A toy robot takes infrared commands from behind through an opening in its helmet. We need a window for it that also steadies the receiver. The datum is the flat land inside the helmet, at the middle of the opening; z points outward.

- Opening: 20.2 by 10.2 mm with round ends, the longer side level, narrowing outward by 1 degree a side. The land round it measures 23 by 13 mm over all.
- The helmet's outer face is at z = 3.1 at the middle of the opening, and curves down to about 2.2 at its ends.
- Receiver: body 6 mm wide and 7 mm high, centred on the opening, from z = -7.8 to -5.0. Its lens reaches z = -3.0. It hangs on thin leads, which cross its upper edge between z = -7.25 and -6.75.
- The receiver slides in from inside as the helmet closes.
- It must pass infrared, hide what is behind it and survive falls from a table.
- 100,000 a year.

Smoked polycarbonate passes infrared, looks black and takes knocks. Moulding gives the pane and the receiver's holder in one piece.

The pane fills the opening with 0.1 mm of play and ends at z = 2.0. That is below the helmet's face all round, by 1.1 mm at the middle, so the helmet takes the scratches. A flange of 23 by 13 mm and 1.1 mm thick is glued to the land; a push from outside is left to the glue, while a knock from inside bears on the land. The pane is hollowed from behind to the same 1.1 mm.

A rectangular collar stands on the back. It is 6.6 by 7.6 mm inside, at least 0.3 mm clear of the receiver on each side, and its mouth has a 0.3 mm chamfer to lead the body in. It ends at z = -6.5. There it surrounds 1.5 mm of the body and still stays 0.25 mm clear of the leads. All walls draw straight off the core, so the mould needs no slides.

The part in build123d (millimetres):

```python
"""Rear window. A smoked pane before the rear receiver, glued by its flange inside the helmet. Its collar keeps the receiver in place.

x runs along the opening, y up and z outward. The middle of the opening, on the helmet's land, is at (0, 101.5, 21.4).
"""

import math
from build123d import *

RIB_DRAFT = 1.0
LEAD = 0.3  # chamfer on the pane's outer edge and in the collar's mouth
WINDOW_Z, WINDOW_W, WINDOW_H, WINDOW_SEAT, WINDOW_TOP, WINDOW_LAP, PANE = 101.5, 20, 10, 21.4, 23.4, 1.5, 1.1  # for infrared from behind
REAR_REACH = 14.4
REAR_W, REAR_H, REAR_PLAY, REAR_COLLAR = 6, 7, 0.3, 1.3  # its body, and the collar of the window that takes it
SUB = Mode.SUBTRACT


def tan(degrees):
    return math.tan(math.radians(degrees))


def prism(face, z0, z1, taper=0.0):
    """A face of the parting plane, drawn out from z0 to z1; with taper it narrows on the way."""
    with BuildPart() as solid:
        extrude(face.moved(Pos(0, 0, z0)), z1 - z0, dir=(0, 0, 1), taper=taper)
    return solid.part


def slot(at, length, width, grow=0.0):
    with BuildSketch() as oval:
        with Locations(at):
            SlotOverall(length + 2 * grow, width + 2 * grow)
    return oval.face()


def block(x0, y0, x1, y1, z0, z1, draft=RIB_DRAFT):
    """A drafted rib or pad: its given size at z0, wider toward z1 (narrower, if the draft is negative)."""
    (x0, x1), (y0, y1) = sorted((x0, x1)), sorted((y0, y1))
    ends = [Wire.make_polygon([(x0 - g, y0 - g, z), (x1 + g, y0 - g, z), (x1 + g, y1 + g, z), (x0 - g, y1 + g, z)])
            for z, g in ((z0, 0), (z1, abs(z1 - z0) * tan(draft)))]
    if not draft:
        return Solid.make_box(x1 - x0, y1 - y0, abs(z1 - z0), Plane((x0, y0, min(z0, z1))))
    return Solid.make_loft(ends, ruled=True)


def window_outline(grow=0.0):
    return slot((0, WINDOW_Z), WINDOW_W, WINDOW_H, grow)


x, z, reach = REAR_W / 2 + REAR_PLAY, REAR_H / 2 + REAR_PLAY, REAR_REACH + 0.5
with BuildPart() as window:
    add(prism(window_outline(), WINDOW_SEAT, WINDOW_TOP, RIB_DRAFT))
    chamfer(window.faces().sort_by(Axis.Z)[-1].edges(), LEAD)
    add(prism(window_outline(WINDOW_LAP), WINDOW_SEAT - PANE, WINDOW_SEAT))
    add(prism(window_outline(-PANE), WINDOW_SEAT - PANE, WINDOW_TOP - PANE, RIB_DRAFT), mode=SUB)
    add(block(-x - REAR_COLLAR, WINDOW_Z - z - 0.5, x + REAR_COLLAR, WINDOW_Z + z + 0.5, WINDOW_SEAT, WINDOW_TOP - PANE, 0))
    add(block(-x - REAR_COLLAR, WINDOW_Z - z - REAR_COLLAR, x + REAR_COLLAR, WINDOW_Z + z + REAR_COLLAR, WINDOW_SEAT, reach, -0.5))
    add(block(-x, WINDOW_Z - z, x, WINDOW_Z + z, WINDOW_TOP - PANE, reach, 0.5), mode=SUB)
    chamfer(window.faces().sort_by(Axis.Z)[0].inner_wires()[0].edges(), LEAD)

result = window.part
```
